- Motor arm and landing leg of a folding toy quadcopter; 800,000 a year.
- Datum: pivot axis, x outward along the arm, z from the ground.
- Pivot: a 2.9 mm boss between ears at z 17.5 and 21.75. The arm folds up to 123° by hand and must hold itself open.
- The lower ear has a radial groove at each end of the fold, x 2.6 to 5.0: 0.4 deep, 45° sides, floor 0.5 wide.
- Open stop: a wall of the ear, on which one flank of the arm rests from x 1.7 to 4.4; which flank depends on the corner. The open groove lies 0.2 past the stop, so that the detent presses the arm on it.
- Motor: 6 x 17 mm, upright at x 19, base at z 8.4, runs warm. Reaction 0.95 mN·m, 3 in surges. Two 0.5 mm leads run from its base past the boss into the body, hidden as far as possible.
- A cover closes the arm above z 19.6, or 20.65 inside x 2.2, with a 1.6 mm peg at x 13.7 and an outer catch bar 4.3 from the motor axis, top z 18.2.
- Loads: 5.5 N up at the foot, 10 N sideways at the motor.

The leads decide the construction: they can only be laid in an open channel, so this half is a trough, moulded in ABS and parted at z 19.6. Behind the eye the root is open, and a rounded saddle lets the leads wrap as the arm folds.

To hold the arm open I cut a spring tongue in the 1.3 mm floor, with a 0.6 mm ridge for the grooves. Leaving a groove lifts it by 0.35 mm at about 1.3 N, and the 45° flank, 3.8 mm from the pivot, turns that into 5 mN·m; friction of about 0.35 doubles it to some 10, against 3 from the motor. The flank also bends the tongue sideways, so it widens from 2.0 to 2.4 mm and flares into its root.

Three ribs without draft grip the can by 0.05 mm each. Ledges hold it 1.2 mm above the floor, where the leads turn. Three slots let air in, and show a little of the leads. A 2.3 mm pin forms the foot, and an outer lug takes the cover's bar.

CAD program (CadQuery, mm):

```python
"""Arm."""

import math
import cadquery as cq

WALL = 1.1
SEAM = 19.6
BOSS_D = 2.9
PIVOT_PLAY = 0.2
RIDGE_L, RIDGE_H, RIDGE_LAND, RIDGE_RAMP = 1.2, 0.6, 0.5, 45  # the detent's ridge
DETENT_W, DETENT_TIP, DETENT_ROOT, DETENT_SLIT = 2.0, 3.2, 12.0, 0.6  # its spring tongue
DETENT_NECK_X, DETENT_NECK_W, FLARE_R, FLARE_TURN = DETENT_ROOT - 0.8, 2.4, 1.5, 25  # the ridge also bends the tongue sideways, so it widens and flares into its root
ARM_L, ARM_W, ARM_BOTTOM, ARM_TOP, ARM_WALL = 19.0, 6.0, 17.7, 21.7, 1.05
ARM_FLOOR, ARM_CEILING = ARM_BOTTOM + 1.3, ARM_TOP - ARM_WALL
ROOT_D, ROOT_FLAT, LEAD_GATE = 6.4, 3.0, -0.3  # behind LEAD_GATE the root is open for the leads
EYE_D = BOSS_D + PIVOT_PLAY
SADDLE_T, SADDLE_W = 1.1, 2.6  # a round-backed pillar behind the eye props the open root, and the leads wrap it as the arm folds
KEY_X = 2.2
KEY_PLAY = 0.04
PEG_X = 13.7
PEG_D = 1.6
POD_D, POD_BOTTOM, POD_DRAFT = 8.4, 6.1, 0.8
POD_FLAT, POD_FLAT_W = 4.6, 5.6
RIM_D, RIM_H, RIM_GAP = 9.5, 0.7, 6.2
STEP_D, STEP_BOTTOM, FOOT_D = 5.0, 3.6, 2.3
SLOT_W, SLOT_TOP = 1.8, 13.4
CLIP_BOTTOM = 17.2
CLIP_BAR = 1.0
CLIP_IN = POD_D / 2 + 0.1
CLIP_CATCH, CLIP_PLAY, LUG_W = 0.3, 0.1, 2.2
MOTOR_D = 6.0
MOTOR_SEAT = 8.4
MOTOR_GRIP = 0.1
GRIP_L = 4.5
RIB_T = 1.05


def slope(degrees):
    return math.tan(math.radians(degrees))


def drafted(x0, x1, y0, y1, start, end, draft=0):
    """A block that has its outline at height start, and narrows by the draft toward end."""
    return (
        cq.Workplane("XY", origin=((x0 + x1) / 2, (y0 + y1) / 2, start))
        .rect(x1 - x0, y1 - y0)
        .extrude(end - start, taper=draft)
    )


def taper(diameter, start, end, draft):
    """An upright pin on the pod's axis that has its diameter at height start, and narrows by the draft toward end."""
    height = abs(end - start)
    return cq.Workplane(
        obj=cq.Solid.makeCone(
            diameter / 2,
            diameter / 2 - height * slope(draft),
            height,
            cq.Vector(ARM_L, 0, start),
            cq.Vector(0, 0, 1 if end > start else -1),
        )
    )


def detent_ridge():
    """The ridge under the arm's tongue."""
    half, flank = RIDGE_LAND / 2, RIDGE_H / slope(RIDGE_RAMP)
    return (
        cq.Workplane("YZ", origin=(DETENT_TIP, 0, 0))
        .polyline([(-half, ARM_BOTTOM - RIDGE_H), (half, ARM_BOTTOM - RIDGE_H), (half + flank, ARM_BOTTOM), (-half - flank, ARM_BOTTOM)])
        .close()
        .extrude(RIDGE_L)
        .edges("|X and <Z")
        .fillet(0.15)
    )


def beam(start, end):
    """One half of an arm's beam, with its round root; a flat on that keeps the gate's stub inside the circle."""
    return (
        cq.Workplane("XY", origin=(0, 0, start))
        .circle(ROOT_D / 2)
        .extrude(end - start)
        .union(drafted(0, ARM_L - 2.4, -ARM_W / 2, ARM_W / 2, start, end))
        .faces(">Z" if end > start else "<Z")
        .edges()
        .fillet(0.3)
        .intersect(drafted(-ROOT_FLAT, ARM_L, -ARM_L, ARM_L, start, end))
    )


def lead_way(width):
    """The leads' room: along the beam and round the boss."""
    wide = ARM_W - 2 * ARM_WALL
    return (
        cq.Workplane("XY", origin=(0, 0, ARM_FLOOR))
        .circle(ROOT_D / 2 - ARM_WALL)
        .extrude(ARM_TOP - ARM_FLOOR)
        .union(drafted(0, ARM_L - 3.2, -width / 2, width / 2, ARM_FLOOR, ARM_TOP))
        .union(drafted(DETENT_NECK_X, ARM_L - 3.2, -wide / 2, wide / 2, ARM_FLOOR, ARM_TOP))
    )


def lead_gate():
    """The open back of the root, some of which faces the body at every angle of the fold."""
    return drafted(-ARM_L, LEAD_GATE, -ARM_L, ARM_L, ARM_FLOOR, ARM_CEILING)


def root_step():
    """At the root the side walls belong to the lower half, up to the ceiling; the cover's walls butt on them."""
    return (
        cq.Workplane("XZ")
        .polyline([(-ARM_L, SEAM), (KEY_X + 0.1, SEAM), (KEY_X, ARM_CEILING), (-ARM_L, ARM_CEILING)])
        .close()
        .extrude(ARM_L, both=True)
    )


def pod_section(z, diameter, flat, width, corner):
    """A circle with a round-cornered flat on the side of the arm."""
    r, w = diameter / 2, width / 2
    x = math.sqrt(r**2 - w**2)
    return (
        cq.Workplane("XY", origin=(ARM_L, 0, z))
        .moveTo(-x, -w)
        .threePointArc((r, 0), (-x, w))
        .lineTo(corner - flat, w)
        .tangentArcPoint((-flat, w - corner), relative=False)
        .lineTo(-flat, corner - w)
        .tangentArcPoint((corner - flat, -w), relative=False)
        .close()
        .val()
    )


def pod_skin():
    """The pod below the seam: round, with a flat that faces the arm and hides the leads."""
    less = (SEAM - POD_BOTTOM) * slope(POD_DRAFT)
    rows = [(SEAM, 0), (POD_BOTTOM + 0.25, less), (POD_BOTTOM, less + 0.2)]
    sections = [pod_section(z, POD_D - 2 * k, POD_FLAT - k, POD_FLAT_W - 2 * k, 0.8 - k) for z, k in rows]
    return cq.Workplane(obj=cq.Solid.makeLoft(sections, True))


def pod_bore(rows):
    """The inside of a pod through rows of height, bore and the draft's step: the motor's room, with a corner for each lead."""
    sections = [pod_section(z, d, POD_FLAT - ARM_WALL - k, POD_FLAT_W - 2 * (ARM_WALL + k), 0.3) for z, d, k in rows]
    return cq.Workplane(obj=cq.Solid.makeLoft(sections, True))


def rim(end):
    return (
        taper(RIM_D, SEAM, end, 8)
        .cut(drafted(0, ARM_L - 3, -6, 6, SEAM, end))
        .cut(drafted(ARM_L, 30, -RIM_GAP / 2, RIM_GAP / 2, SEAM, end))
    )


def pod_room():
    """The lower pod's inside, with room under the motor for the leads."""
    bore = pod_bore([(POD_BOTTOM + WALL, MOTOR_D, 0.18), (SEAM - 0.3, MOTOR_D + 0.24, 0), (SEAM, MOTOR_D + 0.6, -0.05)])
    return bore.union(taper(STEP_D - 2 * ARM_WALL - 0.1, POD_BOTTOM + WALL, STEP_BOTTOM + WALL, 2))


def pod_slot():
    return (
        cq.Workplane("YZ", origin=(STEP_D / 2, 0, 0))
        .polyline([(-SLOT_W / 2 - 0.1, POD_BOTTOM - 0.1), (SLOT_W / 2 + 0.1, POD_BOTTOM - 0.1), (SLOT_W / 2 - 0.1, SLOT_TOP), (-SLOT_W / 2 + 0.1, SLOT_TOP)])
        .close()
        .extrude(3)
        .edges("|X and >Z")
        .fillet(0.6)
    )


def on_pod(shape, turn):
    """A shape turned about the upright axis, then moved to the pod."""
    return shape.rotate((0, 0, 0), (0, 0, 1), turn).translate((ARM_L, 0, 0))


def bend(start, heading, radius, turn):
    """The end of an arc that leaves start at a heading and turns left."""
    a, b = math.radians(heading), math.radians(heading + turn)
    return (start[0] + radius * (math.sin(b) - math.sin(a)), start[1] + radius * (math.cos(a) - math.cos(b)))


out, catch = CLIP_IN + CLIP_CATCH, CLIP_BOTTOM + CLIP_BAR + CLIP_PLAY
lug = (
    cq.Workplane("XZ", origin=(ARM_L, 0, 0))
    .polyline([(POD_D / 2 - 0.4, catch), (out, catch), (out, catch + 0.4), (POD_D / 2, SEAM), (POD_D / 2 - 0.4, SEAM)])
    .close()
    .revolve(360, (0, 0), (0, 1))
    .intersect(drafted(ARM_L, ARM_L + 6, -LUG_W / 2, LUG_W / 2, 0, 30))
)
arm = beam(SEAM, ARM_BOTTOM).union(pod_skin()).union(rim(SEAM - RIM_H)).union(lug)

# stepped foot
foot = (
    taper(STEP_D, POD_BOTTOM, STEP_BOTTOM, 1)
    .faces("<Z")
    .edges()
    .fillet(0.3)
    .union(taper(FOOT_D + 0.05, STEP_BOTTOM, 0, 1))
    .faces("<Z")
    .edges()
    .fillet(0.85)
)
arm = arm.union(foot)

# the way of the leads, and three stepped ribs between the slots that seat and grip the motor
arm = (
    arm.union(beam(SEAM, ARM_TOP).intersect(root_step()))
    .cut(lead_way(DETENT_W + 2 * DETENT_SLIT))
    .cut(pod_room())
    .cut(lead_gate())
)
for turn, reach in ((60, 3.4), (180, 3.8), (300, 3.4)):
    crest, top = ((MOTOR_D - MOTOR_GRIP) / 2, reach, -RIB_T / 2, RIB_T / 2), MOTOR_SEAT + GRIP_L
    rib = (
        drafted(2.1, reach, -RIB_T / 2 - 0.1, RIB_T / 2 + 0.1, POD_BOTTOM + 0.8, MOTOR_SEAT, 1)
        .union(drafted(*crest, MOTOR_SEAT, top))
        .union(drafted(*crest, top, top + 0.8, 10))
    )
    arm = arm.union(on_pod(rib, turn))
for turn in (0, 120, 240):
    arm = arm.cut(on_pod(pod_slot(), turn))

# the leads' saddle, the pivot's eye and the peg's hole
saddle = (
    cq.Workplane("XY", origin=(-SADDLE_T, 0, ARM_FLOOR))
    .circle(EYE_D / 2)
    .extrude(ARM_CEILING - ARM_FLOOR)
    .intersect(drafted(-ARM_L, ARM_L, -SADDLE_W / 2, SADDLE_W / 2, ARM_FLOOR, ARM_CEILING))
)
arm = (
    arm.union(saddle)
    .copyWorkplane(cq.Workplane(cq.Plane((0, 0, ARM_BOTTOM), (1, 0, 0), (0, 0, -1))))
    .pushPoints([(0, 0)])
    .cskHole(EYE_D, EYE_D + 0.6, 90, ARM_TOP - ARM_BOTTOM)
    .copyWorkplane(cq.Workplane("XY", origin=(0, 0, ARM_FLOOR)))
    .pushPoints([(PEG_X, 0)])
    .hole(PEG_D + KEY_PLAY, 2)
)

# the detent's spring tongue, in a slit with round ends and corners, and its ridge
neck = (DETENT_NECK_X, DETENT_NECK_W / 2)
heading = math.degrees(math.atan2(neck[1] - DETENT_W / 2, neck[0] - DETENT_TIP))
flare = bend(neck, heading, FLARE_R, FLARE_TURN)
end = bend(flare, heading + FLARE_TURN, DETENT_SLIT / 2, 180 - FLARE_TURN)
corner = (DETENT_TIP - DETENT_SLIT, DETENT_W / 2 + DETENT_SLIT)
slit = (
    cq.Workplane("XY", origin=(0, 0, ARM_BOTTOM))
    .moveTo(DETENT_TIP, 0)
    .lineTo(DETENT_TIP, DETENT_W / 2)
    .lineTo(*neck)
    .tangentArcPoint(flare, relative=False)
    .tangentArcPoint(end, relative=False)
    .lineTo(*corner)
    .lineTo(corner[0], 0)
    .close()
    .extrude(SEAM - ARM_BOTTOM)
    .edges(cq.selectors.NearestToPointSelector((*corner, (ARM_BOTTOM + SEAM) / 2)))
    .fillet(DETENT_SLIT + 0.2)
    .mirror("XZ", union=True)
)
arm = arm.cut(slit).union(detent_ridge())

result = arm
```
